Under each propeller motor of a spraying drone, wiring and windings need shelter from spray and grit. Under the rear motors the same part also carries a spray head. Datum: where the shaft axis crosses the arm tube's axis; X outward along the arm, Z up.

- Motor base: underside at Z 28, M4 threads at (34, ±13) and (−35, ±22). Two ribs at Y ±31.5 reach down to Z 4.
- The tube clamp ends at X −60.
- The spinning bell is 142 mm across, with its lower edge at Z 52.
- Spray head: a 46 mm flange against a face at Z −38, with four M3 screws on a 36 mm circle. A 10 mm hose and a 4.5 mm lead pass through its middle.
- The head weighs 0.4 kg, centred 150 mm below the flange; 2 g in any direction.
- Farm chemicals, daily washing.
- 12,000 a year.

The shape is a shallow cup under the bell that runs down into a keel along the arm. At 12,000 a year it is an injection moulding. PA6-GF30 gives the stiffness to hang a spray head from a 2.5 mm wall.

The cup is about 148 mm across and stops at Z 50, 2 mm below the bell, so nothing can rub. The inboard end is open and ends just short of the tube clamp.

The base's threads lie 66 mm above the floor. Instead of long screws, four hollow columns rise from the floor to the base. A short M4 screw and its driver go up inside each one. The columns also carry the head's load from the floor to the metal. It is 8 N at 2 g. Sideways, it acts 150 mm below the floor and 216 mm below the base, so it tips the head with 1.2 N m at the floor and 1.7 N m at the base. That puts up to 31 N on a column, which is little for it. If each side of the flange passes half the 1.2 N m into the floor over the flange's 46 mm width, the 2.5 mm wall sees about 13 MPa; moist PA6-GF30 bears some 100 MPa.

The floor has a 16 mm hole for hose and lead and four holes for the flange. All four guards have them, so one mould serves front and rear. Walls and columns taper for release.

The part in CadQuery (millimetres):

```python
"""Motor guard."""

import math
import cadquery as cq

CLEAR = {3: 3.4, 4: 4.5, 5: 5.5, 6: 6.6, 8: 8.4}
CAST_R = 1.5
DECK_Z = 34
DECK_T = 6
GUARD_D, GUARD_TOP, GUARD_FLOOR, WALL = 148, 50, -38, 2.5
GUARD_SCREWS = [(34, -13), (34, 13), (-35, -22), (-35, 22)]
GUARD_HOLE = 16
FLANGE_PCD = 36
COVER_R = 9


def sin(degrees):
    return math.sin(math.radians(degrees))


def cos(degrees):
    return math.cos(math.radians(degrees))


def facet(point, heading, rise):
    return cq.Plane(point, normal=(cos(heading) * cos(rise), sin(heading) * cos(rise), sin(rise)))


def beyond(plane, offset=0.0):
    """All the room in front of a plane."""
    return cq.Workplane(plane).workplane(offset=offset).rect(9000, 9000).extrude(9000)


def new_edges(body, *parts):
    """The edges of the body where its parts meet."""
    old = cq.Compound.makeCompound([e for part in parts for e in part.edges().vals()])
    return body.edges().filter(lambda e: cq.Vertex.makeVertex(*e.positionAt(0.5).toTuple()).distance(old) > 1e-3)


def faceted(facets, radius, inset=0.0):
    """The body inside these facets and their mirror images, with all edges rounded; inset gives the room inside a wall."""
    facets = facets + [
        cq.Plane((-f.origin.x, f.origin.y, f.origin.z), normal=(-f.zDir.x, f.zDir.y, f.zDir.z))
        for f in facets if abs(f.zDir.x) > 1e-6
    ]
    core = cq.Workplane("XY").box(3000, 3000, 3000)
    for plane in facets:
        core = core.cut(beyond(plane, -radius))
    shells = core.shell(radius - inset).val().Shells()
    return cq.Workplane(obj=cq.Solid.makeSolid(max(shells, key=lambda s: s.Area())))


UNDER_DECK = DECK_Z - DECK_T


def guard_body(inset=0.0):
    """A shallow cup under the bell, on a keel that runs along the arm."""
    r = GUARD_D / 2 - inset
    keel = faceted([
        facet((48, 0, 0), 0, -2), facet((0, -80, 0), -90, -1.5), facet((31, -75, 0), -48, -1.5),
        facet((47, 0, -22), 0, -42), facet((0, -76, -16), -90, -35),
        facet((0, 0, GUARD_FLOOR), 0, -90), facet((0, 150, 0), 90, 0), facet((0, 0, 90), 0, 90),
    ], COVER_R, inset).rotate((0, 0, 0), (0, 0, 1), 90)
    profile = (
        cq.Sketch()
        .polygon([(0, 70), (r + 0.5, 70), (r - 1, 10 + inset / 2), (40, -16 + inset * 1.3), (0, -16 + inset * 1.3), (0, 70)])
        .vertices(">>X[-2]")
        .fillet(COVER_R - inset)
        .reset()
    )
    cup = (
        cq.Workplane("XZ")
        .placeSketch(profile)
        .revolve(360, (0, 0, 0), (0, 1, 0))
        .rotate((0, 0, 0), (0, 0, 1), 180)
    )
    return new_edges(keel.union(cup), keel, cup).fillet(CAST_R + inset)


def posts(bottom_r, top_r, height, z):
    """A cone at each guard screw."""
    cone = cq.Solid.makeCone(bottom_r, top_r, height)
    return (
        cq.Workplane("XY", origin=(0, 0, z))
        .pushPoints(GUARD_SCREWS)
        .eachpoint(lambda loc: cone.moved(loc), useLocalCoordinates=True)
    )


GUARD_END = facet((-54.5, 0, GUARD_FLOOR), 180, -3)

high = UNDER_DECK - GUARD_FLOOR
guard = (
    guard_body()
    .cut(guard_body(WALL))
    .cut(beyond(cq.Plane((0, 0, GUARD_TOP))))
    .cut(beyond(GUARD_END))
)

bosses = posts(7.5, 6.4, high - 1, GUARD_FLOOR + 1)
guard = new_edges(guard.union(bosses), guard, bosses).fillet(WALL / 2)
guard = guard.cut(posts(5.3, 4.2, high - WALL, GUARD_FLOOR))

result = (
    guard.copyWorkplane(cq.Workplane("XY", origin=(0, 0, GUARD_TOP)))
    .pushPoints(GUARD_SCREWS)
    .hole(CLEAR[4])
    .pushPoints([(0, 0)])
    .hole(GUARD_HOLE)
    .polarArray(FLANGE_PCD / 2, 45, 360, 4)
    .hole(CLEAR[3])
)
```
